This part closes a window cleaning robot's gear room, roofs its suction duct and carries fan, board and battery; 50,000 a year. Measured from the glass at the centre, ± adding the half-turn copy, screw bosses end at ±(40, 24.4), ±(94, 55.5), ±(118, 16), ±(84, −35.4) and ±(42, −27.4), Z 39; 3 mm gear pins stand at ±(92.1, 25); hub washers at ±(75.5, 0), Z 29.8, push up when the robot is pressed to the glass; air-cooled 27.7 mm motors lie along X at Y ±42.5, Z 33, their front faces at ±(72, 42.5); the 10 mm bearings of their worms, at ±(106, 42.5), Z 33, must be kept down; a post at (−131, 0) takes a 600 N rope. On top sit a fan housing of 70.1 mm bore, screwed at Z 50, radius 41.5 every 90° from 10°, with a 25.4 mm spinning neck, a board at Z 46 screwed at X 52 and 106, Y −40 and 17, whose pressure sensor taps the duct at (44.5, 14) through a tube of 2.7 mm bore, and a 29 x 55 mm battery at (−66.5, 6).

So many neighbours at different heights call for one moulding. It is a 2 mm ABS plate at Z 39 to 41, with bosses on both sides.

The gear pins locate it, in 3.2 mm holes that leave room for scatter between two mouldings. Sleeves over the bosses at ±(94, 55.5), with 0.4 mm of play, lead it onto the pins. The pins end at Z 41.6, but ISO 2338 lets a 26 mm pin be 0.5 mm longer, and in holes only 0.2 mm deeper than the nominal pin such a one would hold the plate up by 0.3 mm. The holes therefore go up to Z 42.4, 0.3 mm above the longest pin, and the bosses over them to Z 43.8. Round sockets reach down to 0.3 mm above the hub washers and take their push.

The motors rise to Z 46.9, above the plate. Each gets a hood with a 2 mm air gap, open toward the fan.

The fan's neck turns in a 26.4 mm hole. The 0.5 mm gap limits leakage without rubbing. A low ring centres the fan housing.

At the rope, a tongue closes the channel. Its spigot and screw hold the top of the post, which would otherwise stand as a cantilever. The battery stands between four walls 10 mm high, with 0.7 mm of play, and a rib grid stiffens the plate under the board.

The part in CadQuery (millimetres):

```python
"""Deck."""

import math
import cadquery as cq

DISC_X = 75.5
WALL = 2
RIB = 1.2
DRAFT, PIN_DRAFT = 0.8, 0.6
WALL_FILLET, RIB_FILLET = 1, 0.6  # inside corners of the mouldings
LOBE_R, LOBE_X, WAIST = 68, 73.5, 119
WAIST_R = (LOBE_X**2 + (WAIST / 2) ** 2 - LOBE_R**2) / (2 * LOBE_R - WAIST)
TRAY_INSET = 2.3
WELL_SPIGOT = 1.5
ROPE_X = -131
ROPE_POST = 12.4
ROPE_SLOT = 6
ROPE_ROOF_Z = 26.5
ROPE_BOSS_TOP = 47
ROPE_CHANNEL = ROPE_POST + 2 * ROPE_SLOT
MIDDLE_Y, BAY_X, BAY_Y, NOSE_Y, TAIL_Y, ROOM_X = 20, 76.2, 26.4, 55, 48, 111
ROOM = [(48, -MIDDLE_Y), (58, -28), (92, -28), (ROOM_X, -12), (ROOM_X, TAIL_Y - 2.5), (ROOM_X - 2.5, TAIL_Y), (90, TAIL_Y), (83, NOSE_Y), (BAY_X, NOSE_Y), (BAY_X, BAY_Y),
        (58, BAY_Y), (48, MIDDLE_Y)]
ROOM_CORNER = 2
DECK_Z = 39
DECK_TOP = DECK_Z + WALL
DECK_LAP = 3
LUG_D = 8.6
LUG_REACH = 7.4
DECK_LUGS = [(94, 55.5, -90), (118, 16, 180), (84, -35.4, 90), (42, -27.4, 90)]  # x, y, way to the wall
DECK_BOSS = (40, 24.4)  # stands against the wall
SLEEVE_L, SLEEVE_PLAY = 5.5, 0.4  # sleeves over the two bosses beside the worms lead the deck onto the gear pins, which locate it
SHELF_AT, SHELF_L, SHELF_W = (79, -31), 62, 26
HUMP_FROM, HUMP_TO, HUMP_GAP, HUMP_LEAN = 44, 74.2, 2, 1
GRID_PITCH, GRID_L, GRID_W = 16, 50, 40
BARB_AT, BARB_D, BARB_BORE, BARB_TOP = (44.5, 14), 3, 1.2, 48
MODULE = 0.8
GEAR_TEETH, PINION_TEETH, WHEEL_TEETH = 62, 13, 36
WORM_PITCH_D = 6
HELIX = math.degrees(math.asin(MODULE / WORM_PITCH_D))  # the worm's lead angle, and the slant of its wheel's teeth
WHEEL_PITCH_D = MODULE * WHEEL_TEETH / math.cos(math.radians(HELIX))
WORM_NECK = 3
WORM_THREAD = 12
WORM_COLLAR = 6
JOURNAL_L = 6
WORM_L = WORM_NECK + WORM_THREAD + WORM_COLLAR + JOURNAL_L
WORM_X = 83
TAIL_D = 10
TAIL_W = 4
TAIL_X = WORM_X + WORM_L - JOURNAL_L
MOTOR_X, MOTOR_Y, MOTOR_Z = 72, 42.5, 33
MOTOR_D = 27.7
CRADLE_T = 1.6
CRADLE_PLAY = 0.1
PIN_Y = MOTOR_Y - (WORM_PITCH_D + WHEEL_PITCH_D) / 2
PIN_X = DISC_X + math.sqrt((MODULE * (GEAR_TEETH + PINION_TEETH) / 2) ** 2 - PIN_Y**2)
PIN_L = 26
PIN_Z = 15.6
PIN_BOSS_D = 6.4
PIN_HOLE = 3.2  # in the deck, with room for the scatter between deck and tray
PIN_ROOM = 0.8  # above the pin, which ISO 2338 lets be 0.5 longer
WORM_WHEEL_Z = 30
WORM_WHEEL_W = 6
HUB_BOSS_TOP = 29
HUB_PIP_D = 3.8
WASHER_D = 9
WASHER_T = 0.8
HUB_PLAY = 0.3
FAN_EYE_D = 23
FAN_EYE_GAP = 0.5
HOUSING_D = 74
HOUSING_LUG_Z = 50
FAN_LUG_R = 41.5
FAN_LUG_ANGLE = 10
BATTERY_AT = (-66.5, 6)
BATTERY_L = 55
BATTERY_W = 29
POCKET_H, POCKET_PLAY, POCKET_LEAD = 10, 0.7, 0.6  # a wrapped pack varies by 1
FOAM_L = 40
FOAM_W = 20
MAIN_Z = 46
MAIN_SCREWS = [(x, y) for x in (52, 106) for y in (-40, 17)]
BOSS_D, PILOT, CLEAR = 6, 2.3, 3.2
SMALL_BOSS_D, SMALL_PILOT, SMALL_DEEP = 4.8, 1.75, 5.6


def level(z):
    return cq.Workplane("XY", origin=(0, 0, z))


def polar(r, angle):
    return (r * math.cos(math.radians(angle)), r * math.sin(math.radians(angle)))


def both(spots):
    """The given spots and their copies, turned half round Z."""
    return [*spots, *((-x, -y) for x, y in spots)]


def pegs(spots, d, root, tip, draft=DRAFT):
    """Drafted bosses or cored holes, d across at the tip and wider toward the root."""
    height = abs(tip - root)
    radii = (d / 2 + height * math.tan(math.radians(draft)), d / 2)
    cone = cq.Solid.makeCone(*(radii if tip > root else radii[::-1]), height)
    return level(min(root, tip)).pushPoints(spots).eachpoint(lambda loc: cone.moved(loc), True)


def pilots(spots, mouth, floor):
    """Deep holes for thread-forming screws, which narrow from the mouth."""
    return pegs(spots, PILOT - 2 * abs(floor - mouth) * math.tan(math.radians(PIN_DRAFT)), mouth, floor, PIN_DRAFT)


def rounds(spots, d, z0, z1):
    """Plain cylinders or holes along Z."""
    return level(z0).pushPoints(spots).circle(d / 2).extrude(z1 - z0)


def inside_corners(body, z):
    """The sharp inside edges of a part that lie at the height z."""
    shape = body.val()

    def is_inside_corner(edge):
        if any(abs(edge.positionAt(t).z - z) > 0.01 for t in (0, 0.5, 1)):
            return False
        middle = edge.positionAt(0.5)
        faces = edge.ancestors(shape, "Face").Faces()
        a, b = faces[0].normalAt(middle), faces[-1].normalAt(middle)
        # beside an inside corner, the way from one normal to the other runs into the material
        return a.cross(b).Length > 0.3 and shape.isInside(middle + (a - b) * 0.01)

    return body.edges().filter(is_inside_corner)


CENTRE = [(0, 0)]
DISCS = both([(DISC_X, 0)])
PINS = both([(PIN_X, PIN_Y)])
DECK_SCREWS = both([DECK_BOSS, *((x, y) for x, y, _ in DECK_LUGS)])
SLEEVES = both([DECK_LUGS[0][:2]])
ROPE = [(ROPE_X, 0)]
FAN_SCREWS = [polar(FAN_LUG_R, FAN_LUG_ANGLE + 90 * k) for k in range(4)]
THROUGH_MOTOR = cq.Plane(origin=(0, MOTOR_Y, MOTOR_Z), xDir=(1, 0, 0), normal=(0, 1, 0))


def waisted(inset):
    """The outline of two lobes and a waist."""
    r = LOBE_R - inset
    x = LOBE_X * (WAIST_R + inset) / (WAIST_R + LOBE_R)
    y = math.sqrt(r * r - (LOBE_X - x) ** 2)
    return (
        cq.Workplane("XY")
        .moveTo(x, -y)
        .threePointArc((LOBE_X + r, 0), (x, y))
        .threePointArc((0, WAIST / 2 - inset), (-x, y))
        .threePointArc((-LOBE_X - r, 0), (-x, -y))
        .threePointArc((0, inset - WAIST / 2), (x, -y))
        .close()
        .val()
    )


def both_halves(body):
    """A body and its copy, turned half round Z."""
    return body.union(body.rotate((0, 0, 0), (0, 0, 1), 180))


def motor_hump():
    """The outside of a motor's hood."""
    top = MOTOR_D / 2 + HUMP_GAP + WALL
    return (
        cq.Workplane(THROUGH_MOTOR)
        .polyline([(HUMP_FROM, 0), (HUMP_TO + WALL + HUMP_LEAN, 0), (HUMP_TO + WALL, top), (HUMP_FROM + HUMP_LEAN, top)])
        .close()
        .revolve(360, (0, 0, 0), (1, 0, 0))
        .intersect(level(DECK_Z + WALL / 2).rect(400, 400).extrude(50))
    )


top = MOTOR_D / 2 + HUMP_GAP
# The hood over each motor is open toward the fan's outlet: the exhaust runs along the can and down to the slots in the waist
# ribs that keep the motor in its cradle
rib_x, rib_r = MOTOR_X - 4, MOTOR_D / 2 + CRADLE_PLAY
rib_tip = CRADLE_T / 2 - WALL * math.tan(math.radians(4))
rib_root = rib_tip + (top - rib_r) * math.tan(math.radians(4))
section = (
    cq.Sketch()
    .polygon([
        (HUMP_FROM - 1, 0), (HUMP_TO + HUMP_LEAN, 0), (HUMP_TO, top),
        (rib_x + rib_root, top), (rib_x + rib_tip, rib_r), (rib_x - rib_tip, rib_r), (rib_x - rib_root, top),
        (HUMP_FROM - 1, top), (HUMP_FROM - 1, 0),
    ])
    .vertices(cq.selectors.BoxSelector((rib_x - 2, top - 0.1, -1), (rib_x + 2, top + 0.1, 1)))
    .fillet(RIB_FILLET)
    .reset()
    .vertices(cq.selectors.NearestToPointSelector((HUMP_TO, top, 0)))
    .fillet(WALL_FILLET)
    .reset()
)
bay = (
    cq.Workplane(THROUGH_MOTOR)
    .placeSketch(section)
    .revolve(360, (0, 0, 0), (1, 0, 0))
    .cut(
        cq.Workplane("XY", origin=(HUMP_FROM + WALL, MOTOR_Y, MOTOR_Z + rib_r))
        .box(rib_x - HUMP_FROM - WALL, RIB, 2 * WALL, centered=(False, True, False))
    )
)

# tongue that closes the rope's eye and holds the top of its post
tongue = (
    cq.Sketch()
    .push([(-ROOM_X - ROPE_CHANNEL / 2, 0)])
    .rect(ROPE_CHANNEL + 2 * WALL, ROPE_CHANNEL + 2 * WALL)
    .reset()
    .face(waisted(TRAY_INSET + WALL), mode="i")
)
room = (
    level(DECK_Z)
    .polyline(both(ROOM))
    .close()
    .offset2D(DECK_LAP, "intersection")
    .extrude(WALL)
    .edges("|Z")
    .fillet(ROOM_CORNER)
)
shelf = cq.Sketch().rect(SHELF_L, SHELF_W).vertices().fillet(4).reset()
apron_l, apron_w = BAY_X + WALL - HUMP_FROM, 2 * (top + WALL) + 2
deck = (
    level(DECK_Z)
    .placeSketch(tongue)
    .extrude(WALL)
    .union(room)
    .union(rounds(CENTRE, HOUSING_D + 4, DECK_Z, DECK_TOP))
    .union(level(DECK_Z).pushPoints(both([SHELF_AT])).placeSketch(shelf).extrude(WALL))
    .union(
        level(DECK_Z)
        .pushPoints(both([(HUMP_FROM + apron_l / 2, MOTOR_Y + top + RIB - apron_w / 2)]))
        .rect(apron_l, apron_w)
        .extrude(WALL)
    )
)
for x, y, way in DECK_LUGS:
    dx, dy = polar(LUG_REACH / 2, way)
    deck = deck.union(
        level(DECK_Z)
        .pushPoints(both([(x + dx, y + dy)]))
        .slot2D(LUG_REACH + LUG_D + 0.4, LUG_D + 0.4, way)
        .extrude(WALL)
    )
deck = deck.union(rounds([*FAN_SCREWS, *MAIN_SCREWS, *both([DECK_BOSS])], LUG_D - 1, DECK_Z, DECK_TOP))

# stiffening grid under the main board
grid = level(DECK_TOP).center(DISC_X, 0)
deck = deck.union(grid.rarray(GRID_PITCH, 1, 3, 1).rect(RIB, GRID_W).extrude(RIB))
deck = deck.union(grid.rarray(1, GRID_PITCH - 4, 1, 3).rect(GRID_L, RIB).extrude(RIB))

# battery pocket
pocket = level(DECK_TOP).center(*BATTERY_AT)
deck = (
    deck.union(
        pocket.rarray(BATTERY_W + CRADLE_T + 2 * POCKET_PLAY, 1, 2, 1)
        .rect(CRADLE_T, FOAM_L - 4)
        .extrude(POCKET_H, taper=DRAFT)
    )
    .union(
        pocket.rarray(1, BATTERY_L + CRADLE_T + 2 * POCKET_PLAY, 1, 2)
        .rect(FOAM_W, CRADLE_T)
        .extrude(POCKET_H, taper=DRAFT)
    )
    .cut(
        level(DECK_TOP + POCKET_H)
        .center(*BATTERY_AT)
        .rect(BATTERY_W + 2 * (POCKET_PLAY + POCKET_LEAD), BATTERY_L + 2 * (POCKET_PLAY + POCKET_LEAD))
        .extrude(-WALL, taper=20)
    )
)

# spigot for the fan housing
spigot_r = HOUSING_D / 2 - WALL - 0.3
deck = (
    deck.union(level(DECK_TOP).circle(spigot_r).circle(spigot_r - RIB).extrude(RIB))
    .union(pegs(FAN_SCREWS, BOSS_D, DECK_TOP, HOUSING_LUG_Z))
    .union(pegs(MAIN_SCREWS, SMALL_BOSS_D, DECK_TOP, MAIN_Z))
    .union(pegs([BARB_AT], BARB_D, DECK_TOP, BARB_TOP))
    .union(pegs(ROPE, BOSS_D, DECK_TOP, ROPE_BOSS_TOP))
    .union(rounds(PINS, PIN_BOSS_D - 0.4, DECK_TOP, PIN_Z + PIN_L + PIN_ROOM + 1.4))
)
deck = inside_corners(deck, DECK_TOP).fillet(RIB_FILLET)
deck = deck.union(both_halves(motor_hump())).cut(both_halves(bay))
deck = inside_corners(deck, DECK_TOP).filter(lambda e: e.Length() > 2 * WALL).fillet(WALL_FILLET)

# below: a rib that keeps the rope down at the post's foot, and sockets for the hubs and gear pins
rope_rib = (
    cq.Sketch()
    .push([(ROPE_X - ROPE_POST / 2, 0)])
    .slot(ROPE_POST, ROPE_POST + ROPE_SLOT + CRADLE_T)
    .slot(ROPE_POST, ROPE_POST + ROPE_SLOT - CRADLE_T, mode="s")
    .reset()
    .face(waisted(TRAY_INSET + WALL + 0.8), mode="i")
)
deck = (
    deck.union(level(DECK_Z).placeSketch(rope_rib).extrude(ROPE_ROOF_Z - DECK_Z, taper=DRAFT))
    .union(pegs(DISCS, WASHER_D - 1, DECK_Z, HUB_BOSS_TOP + WASHER_T + HUB_PLAY))
    .union(pegs(PINS, PIN_BOSS_D - 0.4, DECK_Z, WORM_WHEEL_Z + WORM_WHEEL_W + 0.3))
)
deck = inside_corners(deck, DECK_Z).fillet(RIB_FILLET)

# below: the spigot in the rope's post, the sleeves, and pads over the worms' bearings
deck = (
    deck.union(rounds(ROPE, BOSS_D, DECK_Z - WELL_SPIGOT, DECK_Z))
    .union(pegs(SLEEVES, LUG_D, DECK_Z, DECK_Z - SLEEVE_L))
    .union(rounds(both([(TAIL_X + TAIL_W / 2, MOTOR_Y)]), TAIL_W - 1, MOTOR_Z + TAIL_D / 2 + 0.05, DECK_Z))
    .cut(pegs(SLEEVES, BOSS_D + SLEEVE_PLAY, DECK_Z - SLEEVE_L, DECK_Z))
    .cut(pegs(DISCS, HUB_PIP_D + 0.4, HUB_BOSS_TOP, DECK_Z))
    .cut(rounds(PINS, PIN_HOLE, WORM_WHEEL_Z, PIN_Z + PIN_L + PIN_ROOM))
    .cut(rounds(CENTRE, FAN_EYE_D + 2 * (RIB + FAN_EYE_GAP), DECK_Z, DECK_TOP))
    .cut(rounds(DECK_SCREWS, CLEAR, DECK_Z, DECK_TOP))
    .cut(pilots(FAN_SCREWS, HOUSING_LUG_Z, DECK_TOP))
    .cut(pilots(ROPE, DECK_Z - WELL_SPIGOT, ROPE_BOSS_TOP - RIB))
    .cut(rounds(MAIN_SCREWS, SMALL_PILOT, MAIN_Z - SMALL_DEEP, MAIN_Z))
    .cut(rounds([BARB_AT], BARB_BORE, DECK_Z, BARB_TOP))
)
for z, lead_in in (
    (WORM_WHEEL_Z + WORM_WHEEL_W + 0.3, 0.5),
    (DECK_Z - SLEEVE_L, 0.5),
    (HUB_BOSS_TOP + WASHER_T + HUB_PLAY, 0.3),
):
    rims = deck.faces("|Z").filter(lambda f: abs(f.Center().z - z) < 0.01).vals()
    mouths = [edge for face in rims for wire in face.innerWires() for edge in wire.Edges()]
    deck = deck.newObject(mouths).chamfer(lead_in)

result = deck
```
